Two joints of a robot arm are driven by the same servo motor, and each needs this pinion on its shaft: 600 a year.

Distances are from the motor's flange face. The shaft is 35 mm in diameter and ends at 60 mm. It has a 10 x 8 x 36 key centred at 34 mm and an M12 thread in its end. The driven gear has 38 teeth of module 2.5, 20° pressure angle, and its axis is 80 mm away. Its teeth lie from 67 to 95 mm. On the same axis as that gear, an 80 mm bearing boss reaches up to 64 mm.

The pinion goes in with the motor, through a 76 mm hole round the shaft. Torque peaks at 120 N m in both directions, speed at 3,000 rpm, in grease. We cannot finish hardened flanks here; a gear shop can.

The centre distance fixes the teeth: 2 × 80 / 2.5 - 38 = 26. The tips are then 70 mm across and pass the 76 mm hole.

At 120 N m the tooth force is 3.7 kN, and the contact stress about 880 MPa. That calls for a hard case, so the pinion is 16MnCr5: turned, broached, hobbed, case hardened, bore ground, and the flanks honed at the gear shop.

The mating teeth lie wholly beyond the shaft's end, so the pinion is a cup. A 35 mm bore takes the shaft down to 60 mm, a 12 mm wall follows, and an M12 screw clamps that wall to the shaft's end. Its head sinks into a 22 mm hole inside the teeth. At the bottom of the bore a 43 mm recess gives the broach's chips room.

The teeth run from 66 to 96 mm, 1 mm over the mate at each side. The 54 mm hub passes the bearing boss with 13 mm to spare.

The model, in FreeCAD:

```python
"""Arm pinion."""

import math

import FreeCAD as App
import Part
from FreeCAD import Vector

LEAD_IN = 0.5
BACKLASH = 0.08
CLEAR = {3: 3.4, 4: 4.5, 5: 5.5, 6: 6.6, 8: 9, 10: 11, 12: 13.5, 16: 17.5, 20: 22}
HEAD = {3: 5.5, 4: 7, 5: 8.5, 6: 10, 8: 13, 10: 16, 12: 18, 16: 24}

KEY_WIDTH, KEY_HEIGHT, KEY_SUNK = 10, 8, 5  # DIN 6885, by the shaft's diameter


def polar(radius, angle):
    return Vector(radius * math.cos(math.radians(angle)), radius * math.sin(math.radians(angle)), 0)


def spin(profile):
    """Revolves a profile of (radius, height) about the z axis."""
    points = [Vector(r, 0, z) for r, z in profile]
    face = Part.Face(Part.makePolygon(points + points[:1]))
    return face.revolve(Vector(0, 0, 0), Vector(0, 0, 1), 360)


def flank(module, teeth, radius, backlash=BACKLASH):
    """Half the angle of an involute tooth at a radius."""
    involute, pressure = lambda angle: math.tan(angle) - angle, math.radians(20)
    base = module * teeth / 2 * math.cos(pressure)
    return math.degrees((math.pi / 2 - backlash / module) / teeth + involute(pressure) - involute(math.acos(min(1, base / radius))))


def tooth_gaps(m, n, start, end, dedendum=1.25, overrun=0.5):
    """What lies between the teeth of a spur gear or spline; a tooth lies on +x."""
    root = m * (n / 2 - dedendum)
    radii = (root, max(root + 0.6 * m, m * n / 2 * 0.94), m * n / 2, m * (n + 2) / 2 + 0.3)
    low = [polar(r, flank(m, n, r)) for r in radii]
    high = [polar(r, 360 / n - flank(m, n, r)) for r in radii]
    wire = Part.Wire([
        Part.LineSegment(low[0], low[1]).toShape(),
        Part.Arc(low[1], low[2], low[3]).toShape(),
        Part.LineSegment(low[3], high[3]).toShape(),
        Part.Arc(high[3], high[2], high[1]).toShape(),
        Part.LineSegment(high[1], high[0]).toShape(),
        Part.LineSegment(high[0], low[0]).toShape(),
    ])
    gap = Part.Face(wire).extrude(Vector(0, 0, end - start + 2 * overrun))
    gap.translate(Vector(0, 0, start - overrun))
    return [gap.rotated(Vector(0, 0, 0), Vector(0, 0, 1), 360 * k / n) for k in range(n)]


# The motor's shaft
shaft, reach, end_screw = 35, 60, 12
MAIN_MODULE = 2.5
PINION_TEETH = 26
gear_start, gear_end = 66, 96

# A motor's pinion: its blind bore sits on the end of the shaft, with chip room for the keyway's broach.
hub, start, seat = 54, 10, reach + 12
keyway_top = shaft / 2 + KEY_HEIGHT - KEY_SUNK + 0.2
recess = math.ceil(2 * keyway_top + 1)

hub_r = hub / 2
tip_r = MAIN_MODULE * (PINION_TEETH + 2) / 2
bore_r = shaft / 2
screw_r = CLEAR[end_screw] / 2
head_r = (HEAD[end_screw] + 4) / 2

blank = spin([
    (hub_r - LEAD_IN, start),
    (hub_r, start + LEAD_IN),
    (hub_r, gear_start),
    (tip_r - LEAD_IN, gear_start),
    (tip_r, gear_start + LEAD_IN),
    (tip_r, gear_end - LEAD_IN),
    (tip_r - LEAD_IN, gear_end),
    (head_r + LEAD_IN, gear_end),
    (head_r, gear_end - LEAD_IN),
    (head_r, seat),
    (screw_r, seat),
    (screw_r, reach),
    (recess / 2, reach),
    (recess / 2, reach - 5),
    (bore_r, reach - 5),
    (bore_r, start + LEAD_IN),
    (bore_r + LEAD_IN, start),
])
# The seam of the turned faces lies in a tooth gap and in the keyway.
blank.rotate(Vector(0, 0, 0), Vector(0, 0, 1), 180 / PINION_TEETH)

keyway = Part.makeBox(keyway_top, KEY_WIDTH, reach - 2 - start, Vector(0, -KEY_WIDTH / 2, start))
part = blank.cut(keyway)

# After hardening a gear shop power-hones the gears' flanks to grade 6 of ISO 1328, for their 10 m/s.
part = part.cut(tooth_gaps(MAIN_MODULE, PINION_TEETH, gear_start, gear_end))

result = part
Part.show(result)
```
